- Moves 15 m³/h of pool water upward against 6 kPa at 2,800 rpm, turning clockwise as seen from above.
- Datum: motor shaft's step z = 0, up positive; mm.
- Above the step the shaft is 6 across and 14 long, with a flat 2.2 from its axis and an M3 thread in its end.
- Duct: radius 36.1 at z 5, narrowing evenly to 35.5 at z 26. The impeller must lift out through it.
- Outlet vanes begin at z 32.5.
- The motor gives 0.2 N m, and 0.4 N m at its peak.
- Sand and small leaves come through the filter now and then; chlorinated or salted water.
- 30,000 a year. Tooling should stay simple.

High flow at low pressure suits an axial wheel. The exit of 35.5 limits the tip radius to 35, which leaves about 1 of gap in the duct. A hub 24 across leaves 34 cm² for the water. At 36 pitch and 2,800 rpm that would pass 20.5 m³/h without slip, so 15 leaves a fair allowance. I expect 0.18 N m, close under the motor's 0.2; a flow test must confirm it.

Five blades each cover 58 degrees, 290 in all. Seen from above none overlaps the next, so a two-part mould without slides can form them. The parting runs up the middle of each blade and slopes down across the gap to the next.

The blades are 3 high in section at the hub and 1.8 at the tip, and thin toward both edges. The hub is hollow, with an inner sleeve over 13.5 of the flatted shaft, and an M3 screw holds it on. The draft of the sleeve's bore leaves 0.3 of play across the shaft at the mouth, and almost none at the top. Glass-filled polypropylene keeps the blades stiff and does not corrode.

The part in CadQuery (millimetres):

```python
"""Impeller, drawn with the motor shaft's step at z = 154, which is the brief's z = 0. Five blades on a right-hand helix: turned clockwise, as seen from above, it drives the water up: about 15 m3/h against 6 kPa, at 2800 rpm and 0.18 N m."""

import math
import cadquery as cq

WALL = 2.5
DRAFT = 1
FINE = 0.6
PUMP_END_D = 6
PUMP_FLAT = 2.2
PUMP_STEP_Z = 154
PUMP_SHAFT_TOP = 168
IMPELLER_D, IMPELLER_HUB_D, BLADES, BLADE_SWEEP, BLADE_PITCH, BLADE_Z = 70, 24, 5, 58, 36, 159
BLADE_PROFILE = (0.5, 0.9, 1, 0.9, 0.5)  # share of its full thickness, from edge to edge


def tan(degrees):
    return math.tan(math.radians(degrees))


def polar(r, degrees):
    return r * math.cos(math.radians(degrees)), r * math.sin(math.radians(degrees))


def peg(d, tip, root, draft=FINE):
    """A round boss that is d across at its tip and grows toward its root."""
    points = [(0, tip), (d / 2, tip), (d / 2 + abs(root - tip) * tan(draft), root), (0, root)]
    return cq.Workplane("XZ").polyline(points).close().revolve(360, (0, 0, 0), (0, 1, 0))


def flatted(d, flat, z):
    """A shaft's section with one flat, so far from its axis toward +x."""
    y = math.sqrt((d / 2) ** 2 - flat**2)
    return cq.Workplane("XY", origin=(0, 0, z)).moveTo(flat, y).threePointArc((-d / 2, 0), (flat, -y)).close()


def blade_sections(corners, profile):
    """Radial sections along one blade's helix; corners are (radius, height above the helix)."""
    turns = [BLADE_SWEEP * k / (len(profile) - 1) for k in range(len(profile))]
    return [
        cq.Wire.makePolygon([cq.Vector(*polar(r, a), BLADE_Z + BLADE_PITCH * a / 360 + share * h) for r, h in corners], close=True)
        for a, share in zip(turns, profile)
    ]


def under_parting(inner, outer):
    """What lies under the impeller's parting line over one blade's share of the turn: the line rises along the blade's middle, and falls to the next blade's edge."""
    gap, rise, low = 360 / BLADES - BLADE_SWEEP, BLADE_PITCH * BLADE_SWEEP / 360, PUMP_STEP_Z
    ramps = []
    for first, sweep_angle, z0, z1 in ((0, BLADE_SWEEP, BLADE_Z, BLADE_Z + rise), (BLADE_SWEEP, gap, BLADE_Z + rise, BLADE_Z)):
        stations = [(first + share * sweep_angle, z0 + share * (z1 - z0)) for share in (0, 0.25, 0.5, 0.75, 1)]
        sections = [
            cq.Wire.makePolygon([cq.Vector(*polar(r, a), h) for r, h in ((inner, low), (outer, low), (outer, z), (inner, z))], close=True)
            for a, z in stations
        ]
        ramps.append(cq.Solid.makeLoft(sections))
    return ramps


def around(solids):
    """Repeats one blade's solids for every blade."""
    turns = [cq.Location(cq.Vector(0, 0, 0), cq.Vector(0, 0, 1), 360 / BLADES * k) for k in range(BLADES)]
    return cq.Workplane("XY").newObject([solid.moved(turn) for turn in turns for solid in solids])


hub, tip, top = IMPELLER_HUB_D / 2, IMPELLER_D / 2, PUMP_SHAFT_TOP + WALL
blade = cq.Solid.makeLoft(blade_sections([(hub - 1, -1.5), (tip, -0.9), (tip, 0.9), (hub - 1, 1.5)], BLADE_PROFILE))

# under the parting line the hub's draft runs the other way
core = peg(IMPELLER_HUB_D - 1.4 + 2 * 14 * tan(DRAFT), BLADE_Z - 2, PUMP_SHAFT_TOP, DRAFT)

impeller = (
    peg(IMPELLER_HUB_D, BLADE_Z - 2, top, -DRAFT)
    .faces(">Z")
    .edges()
    .fillet(1)
    .cut(around(under_parting(hub - 1, hub + 1)))
    .union(core)
    .cut(peg(IMPELLER_HUB_D - 2 * WALL - 0.6, PUMP_SHAFT_TOP, BLADE_Z - 2, 1.5))
    .union(peg(PUMP_END_D + 4.6, PUMP_STEP_Z + 0.5, PUMP_SHAFT_TOP))
    .cut(
        flatted(PUMP_END_D + 0.3, PUMP_FLAT + 0.15, PUMP_STEP_Z + 0.5)
        .extrude(PUMP_SHAFT_TOP - PUMP_STEP_Z - 0.5, taper=FINE)
    )
    .cut(cq.Workplane("XY", origin=(0, 0, PUMP_SHAFT_TOP)).circle(3.3 / 2).extrude(WALL))
    .union(around([blade]))
)

result = impeller
```
